- Keeps hands away from the chain pulleys and cables at the top of a driverless truck's mast.
- Axes: x from the truck's middle, y from its front, z from the floor.
- Mounting faces: flat, at x ±382, with M5 threads at y 320 and 370, z 1,846 and 2,080 on each side.
- A sensor shelf reaches forward to y 152 over x ±155, its top at z 2,036. A laser scanner stands on it and must see forward and sideways from z 2,108 upward; its status light, on its front at z 2,054, must stay visible.
- A camera hangs below z 1,888 at y 208 and looks ahead and down.
- At full lift the fork carriage stands between the mounting faces, behind y 310.
- Load: its own weight and a push by hand.
- Removable from the front by one person.
- 200 a year.

One sheet wrapped round three sides can be drawn off forwards, with only the eight side screws to undo. I use 2 mm DC01, laser-cut flat and powder coated; a mould or press tool makes no sense for 200 a year.

The front is flat over x ±165 at y 148, which leaves 2 mm inside for the sensor shelf. From there the sheet sweeps back by 11.5° to shoulders of 40 mm radius. Two creases and two rolled corners make the whole form, and they stiffen the wide front.

Top and bottom edges follow the sensors. The upper edge is at z 2,104, under the scanner's view, and dips to 2,034 in the middle so that the status light shows. In front the lower edge stops at 1,894, above the camera. At the sides it comes down to 1,820 to cover the mounting faces. Holes of 5.5 give the M5 screws some play.

By itself, the hood does not keep hands away from the pulleys: it only stops a straight reach from the front or the sides. It is open underneath, where a hand that goes up behind the lower edge at 1,894 meets a chain pulley about 160 mm further on, and the dip leaves a way in from above. So I ask the mast's designer for fixed plates that close the space between mast and sheet, with gaps of 6 mm at most to the sheet and round chains, cylinders and cables. The lower ones lie at z 1,900, on both sides of the camera's bracket, which closes the middle over x ±75. The upper ones lie at z 2,030, just under the edge of the dip. They run from the sensor shelf out to the mounting faces, and turn up at the back to the mast's top plate at z 2,062. A hand could still come up between the cylinders and round them to the pulleys, so an upright plate closes the back from z 1,900 to 2,062, at y 305 and, in front of the chains, at y 292. At the back a warning sign alone would leave the pulleys within reach: each needs a fixed cover behind and beneath it, with the same gaps round the chain. To clear the carriage at full lift, the covers must end at z 1,956 below and at x ±302 outside. Beside each a slot of 26 mm has to stay open for the carriage. Fingers still fit in there, so that risk remains and needs the warning sign. I ask the mast's designer for the covers and the sign too. The hood is drawn to suit: it widens towards the back and has no inward edge, so it still comes off forwards past the plates. Until plates and covers are fitted, the pulleys stay within reach and the truck must not lift.

CAD program (build123d, mm):

```python
"""Hood."""

import math
from build123d import *

UP = (0, 0, 1)
SIDES = (-1, 1)
ON_BASE = (Align.CENTER, Align.CENTER, Align.MIN)
CLEAR = {3: 3.4, 4: 4.5, 5: 5.5, 6: 6.6, 8: 9, 10: 11, 12: 13.5, 16: 17.5}
SKIN = 2
HOOD_HALF, HOOD_Y, HOOD_BACK, HOOD_MID, HOOD_SWEEP, HOOD_R = 384, 148, 383, 165, 11.5, 40
HOOD_EAR_Z, HOOD_LOW, HOOD_DIP, HOOD_TOP = 1820, 1894, 2034, 2104
HOOD_SCREWS = [(y, z) for y in (320, 370) for z in (1846, 2080)]


def facing(point, way, x_dir=None):
    """A place whose z points along way."""
    return Plane(origin=point, z_dir=way, x_dir=x_dir).location


def outline(corners, plane=Plane.XY):
    """A sketch through the corners (u, v) or (u, v, radius)."""
    with BuildSketch(plane) as sketch:
        Polygon(*[c[:2] for c in corners], align=None)
        for u, v, radius in (c for c in corners if len(c) == 3):
            fillet(sketch.vertices().sort_by_distance((u, v, 0))[0], radius)
    return sketch.sketch if sketch.sketch.faces()[0].normal_at().dot(plane.z_dir) > 0 else Sketch([-sketch.sketch.faces()[0]])


def folded(corners, thickness, plane=Plane.XY):
    """The section of a bent sheet: its outer face runs anticlockwise through the corners (u, v, inner radius), the metal lies to the left."""
    points = [Vector(*c[:2]) for c in corners]
    ways = [(b - a).normalized() for a, b in zip(points, points[1:])]
    left = [Vector(-w.Y, w.X) for w in ways]
    near, far = [corners[0]], [tuple(points[0] + left[0] * thickness)[:2]]
    for k in range(1, len(points) - 1):
        inward = ways[k - 1].cross(ways[k]).Z > 0
        shifted = points[k] + (left[k - 1] + left[k]) * (thickness / (1 + left[k - 1].dot(left[k])))
        near.append((*corners[k][:2], corners[k][2] + thickness * inward))
        far.append((shifted.X, shifted.Y, corners[k][2] + thickness * (not inward)))
    return outline([*near, corners[-1], tuple(points[-1] + left[-1] * thickness)[:2], *reversed(far)], plane)


def boss(points, way, d, height, mode=Mode.ADD):
    """Round bosses that rise from the points along way."""
    with Locations(*[facing(p, way) for p in points]):
        Cylinder(d / 2, height, align=ON_BASE, mode=mode)


def block(x, y, z, mode=Mode.ADD):
    """A box between the given pairs of coordinates."""
    with Locations((min(x), min(y), min(z))):
        Box(*[abs(b - a) for a, b in (x, y, z)], align=Align.MIN, mode=mode)


def holes(points, way, d, depth):
    """Holes drilled from the points along way."""
    boss(points, way, d, depth, Mode.SUBTRACT)


sweep = math.radians(HOOD_SWEEP)
shoulder_y = HOOD_Y + (HOOD_HALF - HOOD_MID) * math.tan(sweep)
half = [(HOOD_MID, HOOD_Y, 3), (HOOD_HALF, shoulder_y, HOOD_R - SKIN), (HOOD_HALF, HOOD_BACK)]
with BuildPart() as hood:
    extrude(folded([*[(-c[0], *c[1:]) for c in reversed(half)], *half], SKIN, Plane.XY.offset(HOOD_EAR_Z)), HOOD_TOP - HOOD_EAR_Z)
    extrude(outline([(0, HOOD_LOW), (265, HOOD_LOW, 40), (282, HOOD_EAR_Z, 14), (HOOD_BACK, HOOD_EAR_Z, 8), (HOOD_BACK, HOOD_TOP, 3), (0, HOOD_TOP)], Plane.YZ),
            HOOD_HALF + 1, both=True, mode=Mode.INTERSECT)
    block((-HOOD_MID - 5, HOOD_MID + 5), (0, HOOD_BACK), (HOOD_DIP, HOOD_TOP), Mode.SUBTRACT)
    for s in SIDES:
        along = Vector(s * math.cos(sweep), math.sin(sweep), 0)
        facet = Plane(origin=(s * HOOD_MID, HOOD_Y, 0), x_dir=along, z_dir=along.cross(Vector(UP)))
        extrude(outline([(0, HOOD_DIP), (122, HOOD_DIP, 66), (131, HOOD_TOP, 7), (150, HOOD_TOP), (150, HOOD_TOP + 5), (0, HOOD_TOP + 5)], facet), 10, both=True, mode=Mode.SUBTRACT)
        holes([(s * HOOD_HALF, y, z) for y, z in HOOD_SCREWS], (-s, 0, 0), CLEAR[5], SKIN)

result = hood.part
```
